- Holds one battery pack down on a mobile robot's floor, also when the robot is carried tilted or bumps into something.
- Datum: the middle of the pack's footprint, on the floor's upper face.
- Pack: 86 × 68 mm and 35 mm high, 0.54 kg, with a soft sleeve. A foam pad 70 × 26 × 4 mm lies on top and should be squeezed to about 2.7 mm.
- Floor: two M3 screws come up from below, 53.5 mm either way along the pack's length.
- A circuit board begins 41 mm to one side.
- Two packs per robot, so 200 a year. Packs wear out and are changed by the user.

The pack must be held in every direction, by two screws. A hat-shaped strap, 30 mm wide, runs over the pack's length and stops it lengthwise with its legs. Two lips on the long sides reach about 5 mm down past the pack's top and stop it sideways. They stand 36.3 mm from the middle, clear of the circuit board.

There is 0.8 mm of play round the pack, so it drops in easily. The top's underside is 37.7 mm above the floor, which squeezes the foam to 2.7 mm and takes up differences in pack height.

The pack weighs only 5.3 N, so 1.5 mm 5052-H32 is ample. The strap is laser-cut, bent and tumbled, which takes the burrs off edges next to the soft sleeve. Its feet have 4.2 mm holes for pressed-in nuts: the screws come from below, and no loose nut can fall among the electronics when a pack is changed.

The model, in CadQuery:

```python
"""Battery strap."""

import cadquery as cq

SIDES = (-1, 1)
SHEET = 1.5
CLINCH_HOLE = {3: 4.2, 4: 5.4}
PAD_FITTED = 2.7
STRAP_PLAY = 0.8
PACK = (86, 68, 35)
PACK_SCREWS = 107

size = (*PACK[:2], PACK[2] + PAD_FITTED)
screws = PACK_SCREWS
width = 30
beyond = 6
corner_r = 3

length, depth, height = size
top = height + SHEET
leg = length / 2 + SHEET + STRAP_PLAY
lip = depth / 2 + SHEET + STRAP_PLAY
foot_tip = screws / 2 + beyond
lip_tip = height - 2 - beyond

# The band over the pack, with its legs and feet
strap = (
    cq.Workplane("XZ")
    .polyline([
        (-foot_tip, 0),
        (-leg + SHEET, 0),
        (-leg + SHEET, height),
        (leg - SHEET, height),
        (leg - SHEET, 0),
        (foot_tip, 0),
        (foot_tip, SHEET),
        (leg, SHEET),
        (leg, top),
        (-leg, top),
        (-leg, SHEET),
        (-foot_tip, SHEET),
    ])
    .close()
    .extrude(width / 2, both=True)
)
strap = (
    strap.edges("|Y and (not (<Z or >Z))")
    .filter(lambda e: abs(e.Center().x) < leg + 1)
    .fillet(SHEET)
)
strap = (
    strap.edges("|Y and (<Z or >Z)")
    .filter(lambda e: abs(e.Center().x) < leg + 1)
    .fillet(2 * SHEET)
)
strap = strap.edges("|Z and (<X or >X)").fillet(corner_r)

# The lips on the long sides of the pack
lips = (
    cq.Workplane("YZ")
    .polyline([
        (-lip, lip_tip),
        (-lip + SHEET, lip_tip),
        (-lip + SHEET, height),
        (lip - SHEET, height),
        (lip - SHEET, lip_tip),
        (lip, lip_tip),
        (lip, top),
        (-lip, top),
    ])
    .close()
    .extrude((width + 8) / 2, both=True)
)
lips = lips.edges("|X and (not (<Z or >Z))").fillet(SHEET)
lips = lips.edges("|X and >Z").fillet(2 * SHEET)
lips = lips.edges("|Y and <Z").fillet(corner_r)

# The inner corners where the lips leave the band
strap = strap.union(lips)
strap = (
    strap.edges("|Z")
    .edges(cq.selectors.BoxSelector(
        (-width / 2 - 5, -width / 2 - 1, height),
        (width / 2 + 5, width / 2 + 1, top),
    ))
    .fillet(corner_r)
)

screw_holes = (
    cq.Workplane("XY", origin=(0, 0, -1))
    .pushPoints([(s * screws / 2, 0) for s in SIDES])
    .circle(CLINCH_HOLE[3] / 2)
    .extrude(SHEET + 2)
)

result = strap.cut(screw_holes)
```
